Fingers and falling film must stay out of the large gear ring under our robot's turntable. Design the cover that hangs from the turntable's rim. Two alike pieces go on each robot, 400 a year, and they must come off with the column standing.

The rim has a radius of 283 mm and is 25 thick. Heights count down from its top. Each cover has three M5 threads in the rim, 12.5 down and 67° apart. The gear's teeth reach radius 275, from 31.5 to 77.5 down. The fixed deck lies 101 down and must never be touched. It is a square with cut corners: in the middle of its four long sides its edge is only 267 from the axis, and the pedestal's wall under it 270.

The two covers meet opposite the drive. At the drive, a guard's flat walls stand 105 mm either side of the centre line, and each cover ends beside one. The end threads lie 12° from where the cover should end. The only load is a knock from a shoe.

A strip of 2 mm S235, laser-cut flat with its holes and then rolled, is enough for a cover that carries nothing. Rolled to 283 mm inside, it lies directly on the rim and needs no brackets. It also keeps 8 mm from the gear's teeth.

The strip is 95 mm high and flush with the turntable's top. That takes it 17.5 mm below the teeth and leaves 6 mm over the deck, so the teeth are covered from the side and the rotating edge can't rub.

From below, it takes the deck to keep fingers out. With the deck's edge at 267, the cover hangs 16 mm outside it in the middle of the four long sides, and a finger can reach up past the pedestal to the teeth. A deeper cover would strike the deck's corners as it turns, so the deck's designer has been asked to widen those sides to 290 mm from the axis. That is 5 mm beyond the cover's outside and leaves a slit of 6 mm all round. The cover keeps its shape, but it's safe only over the wider deck.

Each piece spans 158°. The two leave about 2 mm between them opposite the drive, and their other ends stop just short of the guard's walls.

The holes are 6.5 mm for M5 screws. That play takes up the error of a rolled radius, which spreads along nearly 800 mm of strip.

CAD program (build123d, mm):

```python
"""Skirt. Its axis is y, with the top toward +y; y = 0 is at half its height, 47.5 below the turntable's top."""

from collections import namedtuple
from math import cos, radians, sin
from build123d import *

X, Y, Z = Vector(1, 0, 0), Vector(0, 1, 0), Vector(0, 0, 1)
DOWN = (Align.CENTER, Align.CENTER, Align.MAX)


def polar(r, angle):
    return r * cos(radians(angle)), r * sin(radians(angle))


COVER_T = 2
TABLE_R = 283
TABLE_T = 25
SKIRT_H = 95
SKIRT_ARC = 158
SKIRT_SCREWS = (12, 79, 146)


def face_at(origin, normal, along=None):
    """A work plane: its normal points out of the metal, and its y is up unless its x is given."""
    normal = Vector(normal)
    if along is None:
        along = X if abs(normal.Z) > 0.5 else Z.cross(normal)
    return Plane(origin, x_dir=along, z_dir=normal)


def drill(plane, points, d, depth):
    with Locations(plane), Locations(*points):
        Cylinder(d / 2, depth, align=DOWN, mode=Mode.SUBTRACT)


Strip = namedtuple("Strip", "start heading steps t")  # steps: a flat's length, or a bend's (angle, inside radius)


def walk(strip):
    """Each step of a strip with the point and heading at its start, middle and end."""
    at, heading = Vector(*strip.start), strip.heading
    for step in strip.steps:
        if isinstance(step, tuple):
            angle, r = step
            arm = r + strip.t if angle > 0 else -r
            centre = at + Vector(*polar(arm, heading + 90))
            marks = [(centre - Vector(*polar(arm, heading + angle * f + 90)), heading + angle * f) for f in (0, 0.5, 1)]
        else:
            marks = [(at + Vector(*polar(step * f, heading)), heading) for f in (0, 0.5, 1)]
        yield step, marks
        at, heading = marks[-1]


def fold(strip, width):
    """Extrudes a strip's section to both sides along y."""
    with BuildSketch(Plane.XZ) as section:
        with BuildLine():
            rims = []
            for step, marks in walk(strip):
                rims.append([[p + Vector(*polar(t, h + 90)) for p, h in marks] for t in (0, strip.t)])
                for a, middle, b in rims[-1]:
                    ThreePointArc(a, middle, b) if isinstance(step, tuple) else Line(a, b)
            Line(rims[0][0][0], rims[0][1][0])
            Line(rims[-1][0][2], rims[-1][1][2])
        make_face()
    extrude(section.sketch, amount=width / 2, both=True)


SKIRT = Strip((0, -TABLE_R - COVER_T), 0, [(SKIRT_ARC, TABLE_R)], COVER_T)
SKIRT_HOLE_Y = (SKIRT_H - TABLE_T) / 2

with BuildPart() as skirt:
    fold(SKIRT, SKIRT_H)
    for a in SKIRT_SCREWS:
        out = Vector(sin(radians(a)), 0, -cos(radians(a)))
        drill(face_at(out * (TABLE_R + 2 * COVER_T) + Y * SKIRT_HOLE_Y, out, Y), [(0, 0)], 6.5, 3 * COVER_T)

result = skirt.part
```
